A welded rope drum needs an end wall that joins its tube to its hub and takes a gear. The tube's bore is 458 mm and the hub's outside diameter 169.85 mm. The gear, 912 mm across, seats on a plane 10 mm outside the tube's end, square to the drum's axis, and is held by six M20 x 100 bolts on a 360 mm circle; it is 80 mm thick. It passes 9.8 kN m, and this end of the drum carries about 20 kN of rope pull. Sixty are wanted each year.

This is a ring between two welds, so I cut it from S355 plate, which welds readily to tube and hub. It is 457.8 mm outside and 170.2 mm inside, which leaves a gap of 0.1 mm at the tube and 0.18 mm at the hub.

Welding pulls a disc out of flat, and a tilted gear would wobble. The ring therefore starts at 30 mm and loses 3 mm when its face is machined square to the axis in the finished drum. Of the remaining 27 mm, 10 stand proud so that the gear clears the tube and its weld, and 17 stay inside.

The six holes are tapped after welding too, since nobody can reach a nut inside the drum. Each bolt has 20 mm of thread. At 100 kN preload and a friction of 0.15, the joint carries 6 × 100 × 0.15 × 0.18 = 16 kN m, so the bolts aren't sheared by the 9.8.

CAD program (FreeCAD, mm):

```python
"""Gear disc. Faced and tapped in the welded drum. z = 0 is the middle of its finished thickness; the gear seats at z = 13.5."""

import math

import FreeCAD as App
import Part
from FreeCAD import Vector

FACING = 3  # what is milled off the gear's seat once the drum is welded
WELD_GAP = 0.1  # all round, from the nominal sizes of tube and hub
DRUM_TUBE_D = 498
DRUM_WALL = 20
DRUM_IN = DRUM_TUBE_D - 2 * DRUM_WALL
HUB_D = 170
DISC_PCD = 360
DISC_BOLT = 20
END_DISC_T = 30 - FACING


def polar(radius, angle):
    a = math.radians(angle)
    return Vector(radius * math.cos(a), radius * math.sin(a), 0)


def circle_of(pcd, count, d, start=45):
    """The holes of a bolt circle."""
    points = [polar(pcd / 2, start + 360 / count * k) for k in range(count)]
    return [(p.x, p.y, d) for p in points]


outside = DRUM_IN - 2 * WELD_GAP
inside = HUB_D + 2 * WELD_GAP
thickness = END_DISC_T
holes = circle_of(DISC_PCD, 6, DISC_BOLT, 0)

disc = Part.makeCylinder(outside / 2, thickness, Vector(0, 0, -thickness / 2))
cutters = [Part.makeCylinder(inside / 2, thickness + 2, Vector(0, 0, -thickness / 2 - 1))]
for x, y, d in holes:
    cutters.append(Part.makeCylinder(d / 2, thickness + 2, Vector(x, y, -thickness / 2 - 1)))

result = disc.cut(cutters)
Part.show(result)
```
